Between a cold sink and the plastic wall it is clamped against, a gap must be filled, so that damp air and heat stay out. Datum: centre of the cooling module, looking at the wall.

1. The gap is 2.2 mm once clamped.
2. The module is 40 x 40 mm and passes through the gap; nothing may lie on its faces.
3. The cold sink is 62 mm wide and reaches 26 mm below and 34 mm above the datum.
4. Two M4 clamp screws pass 25 mm left and right of the datum.
5. In the wall, two slots for the module's leads run up to 38.5 mm above the datum, 17 mm either side. They must be covered.
6. The duct's floor is 28 mm below the datum.
7. The clamp gives 1,000 N in all, and nearly all of it must reach the module.
8. Temperatures: about 0 °C on one side, 40 to 50 °C behind the wall. 2,000 a year.

Soft foam fills the gap without stealing the clamp's force. The sheet is 3.2 mm thick and is squeezed to 2.2 mm, about 31 %, which closes it against both faces.

The pad is 72 x 72 mm, so it reaches 5 mm past the sink on each side. It is set 9 mm above the module's centre. Its top edge then lies 45 mm up and covers the lead slots with 6.5 mm to spare, while its lower edge stays just past the sink and clear of the duct's floor.

The window is 40.1 mm square, a close fit that leaves hardly any air round the module. Two 4 mm holes fit tightly on the clamp screws. The strips between window and holes are 2.95 mm wide, about the foam's thickness, which a steel-rule die can still cut cleanly. An adhesive back holds the pad during assembly.

The part in OpenSCAD (millimetres):

```openscad
// Insulation.

$fn = 96;

MODULE = 40;
CLAMP_X = 25;
FOAM = [72, 72];
FOAM_Y = 9;
FOAM_T = 3.2;
FOAM_R = 0.5;

FOAM_WINDOW = [MODULE + 0.1, MODULE + 0.1];
FOAM_HOLES = [for (s = [-1, 1]) [s * CLAMP_X, 0, 4]];

module rounded_rectangle(size, radius) {
    offset(r = radius)
        square([size.x - 2 * radius, size.y - 2 * radius], center = true);
}

module foam() {
    linear_extrude(height = FOAM_T)
        difference() {
            translate([0, FOAM_Y])
                rounded_rectangle(FOAM, FOAM_R);
            rounded_rectangle(FOAM_WINDOW, FOAM_R);
            for (hole = FOAM_HOLES)
                translate([hole[0], hole[1]])
                    circle(d = hole[2]);
        }
}

foam();
```
